Half of a two-part yoke carries the undriven side of a tilting camera head and leads its wires down. Datum: tilt axis at the seam; rearward, down and outward in mm.

- Head: ball of radius 20.6 with a band of radius 21.5 up to 5.8 out; flat at 13. Ahead, the ball runs into a conical nose, of radius 7.8 at 35 forward, which tilts from 30° below level to 90° above. A hollow journal, 12.4 across, reaches 15.6 out.
- Seven 0.9 wires come through the journal and leave behind the neck, through the other half. They must not touch the turning head.
- Pan axis: 13.7 rearward. Fixed collar 14.2 across, with a lip 17.1 across from 28.6 to 30 down; fixed box top at 32.7.
- Drive hub: rim 14.58 across, 26.7 to 28.3 down, notched at its side; blade 2 thick on the seam at 8.4 rearward, 23.4 down.
- Other half: 1.7 × 8 tapping screws through the blade and at 20.2 rearward, 16.5 down.
- Knock: 50 N rearward at the tilt axis.

Everything this half must grip or clear can be reached from the seam, so it is an ABS injection moulding pulled outward, with 1.5 mm walls. The room for the head has 0.5 mm of clearance round the ball and its band, and runs out to the seam at 5°, where the mould shuts. At full tilt down, the nose's cone clears the cheek's front edge by about 0.3 mm.

A plain ring of 12.7 bore carries the journal over about 1.4 mm of length, between the chamfers. It is open on one side, where the wires turn down into a walled way. Teeth divide the way into slots of 1.7 and 2.6 mm, which pinch two and three wires abreast by 0.1 mm and keep them off the head; the narrow slot takes four wires, in two layers.

In the neck, a groove takes the collar's lip with 0.1 mm above and below. The ledge over it squeezes the hub's rim, and a key enters the notch. The front boss stops 0.96 mm from the seam, so it meets the blade before the halves close. The rear boss ends in a 3.3 mm spigot that locates the other half.

CAD program (CadQuery, mm):

```python
"""Left yoke. The idle cheek: a ring for the head's journal, open where the wires go down the arm between two walls.

Origin on the tilt axis at the seam; x rearward, y up, z outward. The neck's heights count up from the mounting face, TILT_Z below the origin."""

import cadquery as cq
from math import atan2, cos, radians, sin, sqrt, tan

LEAN = 13.7  # tilt axis, ahead of the pan axis
TILT_Z = 56.7  # tilt axis, above the mounting face
WALL = 1.5
DRAFT = 1.5
RIB, RIB_DRAFT = 1.0, 0.6
SHUT_OFF = 5  # degrees from the pull, where a mould shuts steel on steel
RUN_GAP = 0.5  # between head and yoke
CRUSH = 0.04
PILOT_D = 1.35
PILOT_DEPTH = 7.8
NECK_D, NECK_Z = 20.5, 25.2
CHEEK_R, ARM_ANGLE, YOKE_EDGE = 13.3, 49, 1.2
BULB_R, BULB_ARC, BULB_TIP, BULB_ANGLE = 20.3, 42, 7, 55
FRONT_SCREW, REAR_SCREW = (8.4, -23.4), (20.2, -16.5)
YOKE_BOSS_D, SPIGOT_D, SPIGOT_H = 4.2, 3.3, 0.7
WAY_RIB, WAY_SLOTS, WAY_END, WAY_FOOT = 0.9, (1.7, 2.6), 20, 9.5  # wire way in the idle cheek; its slots pinch two and three wires by 0.1
WAY_W = sum(WAY_SLOTS) + WAY_RIB
WAY_TEETH, TOOTH_L = [(11, 14.4), (19, 10.6)], 2  # along the bulb's axis, and their tips from the seam
JOURNAL_D = 12.4
JOURNAL_PLAY = 0.3
COLLAR_D = 14.2
COLLAR_LIP_T = 1.4
LEDGE_R, LEDGE_T, UPPER_LEDGE_T, COLLAR_FLOAT = (COLLAR_D + JOURNAL_PLAY) / 2, 1.4, 1.75, 0.1
COLLAR_LIP_Z = NECK_Z + LEDGE_T + COLLAR_FLOAT
COLLAR_TOP = COLLAR_LIP_Z + COLLAR_LIP_T
HUB_SEAT_TOP = COLLAR_TOP + COLLAR_FLOAT + UPPER_LEDGE_T + 0.05
HUB_Z = COLLAR_TOP + 0.3
HUB_KEY_W, HUB_KEY_R, HUB_KEY_TAPER = 2, 5.9, 10
BLADE_T = 2
BLADE_SEAT = BLADE_T / 2 - CRUSH  # the front bosses, from the seam
HEAD_R, HEAD_HALF, HEAD_EDGE = 20.6, 13, 2
BAND_UP = 0.9
BAND_HALF = 5.8


def flare(height):
    """What a rib's draft adds to each side over that height."""
    return height * tan(radians(RIB_DRAFT))


def cone(place, z, bottom, top, height):
    """An upright cone, by its radii."""
    return cq.Workplane(obj=cq.Solid.makeCone(bottom, top, height, cq.Vector(place[0], place[1], z)))


def flared_block(plane, length, width, height, corner=0.0):
    """A block that widens with the ribs' draft as it rises, with sharp or rounded corners."""
    ends = []
    for grow in (0, flare(height)):
        end = cq.Sketch().rect(length + 2 * grow, width + 2 * grow)
        if corner:
            end = end.vertices().fillet(corner + grow)
        ends.append(end)
    return plane.placeSketch(ends[0], ends[1].moved(cq.Location((0, 0, height)))).loft()


def beyond(plane):
    """A block that fills the space on the plane's positive side."""
    return cq.Workplane(plane).rect(200, 200).extrude(100)


def screw_boss(place, diameter, toward, seat=0.0):
    """A boss that stands on its seat, tied to the wall by a web that points that way."""
    web = cq.Location((*place, seat), (0, 0, 1), toward) * cq.Location((4.5 / 2, 0, 0))
    return (
        cone(place, seat, diameter / 2, diameter / 2 + flare(BULB_R), BULB_R)
        .union(flared_block(cq.Workplane(cq.Plane(web)), 4.5, 1.4 * RIB, BULB_R))
    )


def pilot_hole(place, mouth=0.0, depth=PILOT_DEPTH):
    """Cored hole for a tapping screw, at its size half way down, with a lead-in."""
    draft = flare(depth / 2)
    return (
        cone(place, mouth, PILOT_D / 2 + draft, PILOT_D / 2 - draft, depth)
        .union(cone(place, mouth, PILOT_D / 2 + 0.3, PILOT_D / 2 - 0.1, 0.4))
    )


def bulb(inset):
    """Half of the yoke's egg: a ball round the tilt axis that tapers down into the neck."""
    ball, arc, tip = BULB_R - inset, BULB_ARC - inset, BULB_TIP - inset
    end = sqrt((arc - tip) ** 2 - (arc - ball) ** 2)
    turn = atan2(end, arc - ball)
    meet = (arc * sin(turn), ball - arc + arc * cos(turn))
    return (
        cq.Workplane("XY")
        .moveTo(-ball, 0)
        .radiusArc((0, ball), ball)
        .radiusArc(meet, arc)
        .radiusArc((end + tip, 0), tip)
        .close()
        .revolve(180, (0, 0, 0), (1, 0, 0))
        .rotate((0, 0, 0), (0, 0, 1), -BULB_ANGLE)
    )


def yoke_body(inset):
    """Half of the yoke before the head's room is cut, so much inside the skin."""
    radius = CHEEK_R - inset
    lean = cq.Location((0, 0, 0), (0, 0, 1), -ARM_ANGLE)
    arm = (
        cq.Workplane(cq.Plane(lean))
        .center(BULB_ARC / 2, 0)
        .slot2D(BULB_ARC + 2 * radius, 2 * radius)
        .extrude(BULB_R + 1, taper=DRAFT)
        .intersect(bulb(inset))
    )
    if not inset:
        flat = ("PLANE", "CONE")
        sides = arm.faces().filter(lambda f: f.geomType() in flat and f.Center().z > 1).edges().vals()
        dome = arm.faces().filter(lambda f: f.geomType() not in flat).edges().vals()
        arm = arm.newObject([e for e in sides if any(e.isSame(d) for d in dome)]).fillet(YOKE_EDGE)

    shoulder = cq.Plane(lean * cq.Location((0, radius, 0), (1, 0, 0), DRAFT - 90))
    neck = (
        cq.Workplane("XZ", origin=(LEAN, NECK_Z + inset - TILT_Z, 0))
        .circle(NECK_D / 2 - inset)
        .extrude(-TILT_Z)
        .cut(beyond(shoulder))
    )
    if not inset:
        neck = neck.faces(">Y").edges().fillet(YOKE_EDGE)
    return arm.union(neck.intersect(beyond("XY")))


def head_sweep():
    """The room in which the head turns; it runs out straight to the seam, at the lean of a shut-off."""
    ball, band, step, flat = HEAD_R + RUN_GAP, HEAD_R + BAND_UP + RUN_GAP, BAND_HALF, HEAD_HALF + RUN_GAP
    on = lambda r, z: (sqrt(r * r - z * z), z)
    lean = radians(SHUT_OFF)
    foot, tangent = (band / cos(lean) + tan(lean), -1), on(band, band * sin(lean))
    return (
        cq.Workplane("XZ")
        .moveTo(0, flat)
        .lineTo(0, -1)
        .lineTo(*foot)
        .lineTo(*tangent)
        .radiusArc(on(band, step), -band)
        .lineTo(*on(ball, step + 0.9))
        .radiusArc(on(ball, flat), -ball)
        .close()
        .revolve(360, (0, 0, 0), (0, 1, 0))
        .faces(">Z")
        .edges()
        .fillet(HEAD_EDGE + RUN_GAP)
        .rotate((0, 0, 0), (0, 0, 1), 120)
    )


def hub_key():
    """A wedge that points at the pan axis from the sketch's +y, which lies outward in the yoke."""
    half = [(HUB_KEY_W / 2 + rise * tan(radians(HUB_KEY_TAPER)), HUB_KEY_R + rise) for rise in (0, 2)]
    return half + [(-x, y) for x, y in reversed(half)]


def hub_seat():
    """The neck's mouth and the groove for the collar's lip, turned about the pan axis; the upper ledge grips the hub."""
    wall, low, high = NECK_D / 2 - WALL, COLLAR_LIP_Z - COLLAR_FLOAT, COLLAR_TOP + COLLAR_FLOAT
    steps = [(0, NECK_Z - 1), (NECK_D / 2 + 1, NECK_Z - 1), (NECK_D / 2 + 1, NECK_Z + 0.12), (LEDGE_R, NECK_Z), (LEDGE_R, low - 0.04), (wall, low),
             (wall, high), (LEDGE_R, high + 0.04), (LEDGE_R, high + UPPER_LEDGE_T), (wall, HUB_SEAT_TOP), (0, HUB_SEAT_TOP)]
    key = (
        cq.Workplane("XZ", origin=(LEAN, HUB_Z - TILT_Z, 0))
        .polyline(hub_key())
        .close()
        .extrude(HUB_Z - high - UPPER_LEDGE_T + 0.1)
    )
    return (
        cq.Workplane("XY")
        .polyline([(LEAN + r, z - TILT_Z) for r, z in steps])
        .close()
        .revolve(360, (LEAN, 0, 0), (LEAN, 1, 0))
        .cut(key)
    )


def yoke_half(inner):
    """The hollow half yoke with that piece's bosses standing in it."""
    above_seat = beyond(cq.Plane.named("ZX", (0, HUB_SEAT_TOP - TILT_Z, 0)))
    room = yoke_body(WALL).intersect(above_seat).cut(inner)
    return yoke_body(0).cut(room).cut(hub_seat()).cut(head_sweep())


def yoke_bosses(diameter):
    """The front bosses meet the hub's blade before the seam is shut."""
    return screw_boss(FRONT_SCREW, diameter, 180, BLADE_SEAT).union(screw_boss(REAR_SCREW, diameter, 0))


def on_bulb_axis(along, across, z):
    place = cq.Location((0, 0, z), (0, 0, 1), -BULB_ANGLE) * cq.Location((along, across, 0))
    return cq.Workplane(cq.Plane(place))


mouth = HEAD_HALF + RUN_GAP + 0.1
ring_h, way_h = BULB_R - mouth, BULB_R - WAY_FOOT
ring_r, bore_r = JOURNAL_D / 2 + 1.3, (JOURNAL_D + JOURNAL_PLAY) / 2
way_l = WAY_END - JOURNAL_D / 2
inner = (
    cone((0, 0), mouth, ring_r, ring_r + flare(ring_h), ring_h)
    .union(flared_block(on_bulb_axis(JOURNAL_D / 2 + 0.2 + way_l / 2, 0, WAY_FOOT), way_l, WAY_W + 2 * RIB + 0.1, way_h))
    .cut(cone((0, 0), mouth, bore_r, bore_r - flare(ring_h), ring_h))
    .cut(cone((0, 0), mouth, JOURNAL_D / 2 + 0.4, JOURNAL_D / 2 - 0.1, 0.5))
    .cut(on_bulb_axis((WAY_END + 2) / 2, 0, WAY_FOOT).rect(WAY_END + 2, WAY_W + 0.1).extrude(way_h, taper=RIB_DRAFT))
)
# The wires are pressed in beside these teeth, which keep them on the cheek and off the turning head
for along, tip in WAY_TEETH:
    tooth = flared_block(on_bulb_axis(along, (WAY_SLOTS[0] - WAY_SLOTS[1]) / 2, tip), TOOTH_L, WAY_RIB, BULB_R - tip, 0.3)
    inner = inner.union(tooth.faces("<Z").edges().fillet(0.25))
inner = inner.union(yoke_bosses(YOKE_BOSS_D))

# The rear boss ends in a spigot that locates the other half and bears its screw's pull
spigot = cq.Workplane("XY").center(*REAR_SCREW).circle(SPIGOT_D / 2).extrude(-SPIGOT_H)
yoke = yoke_half(inner).union(spigot)
for place, mouth in ((FRONT_SCREW, BLADE_SEAT), (REAR_SCREW, -SPIGOT_H)):
    yoke = yoke.cut(pilot_hole(place, mouth, PILOT_DEPTH - mouth))

result = yoke
```
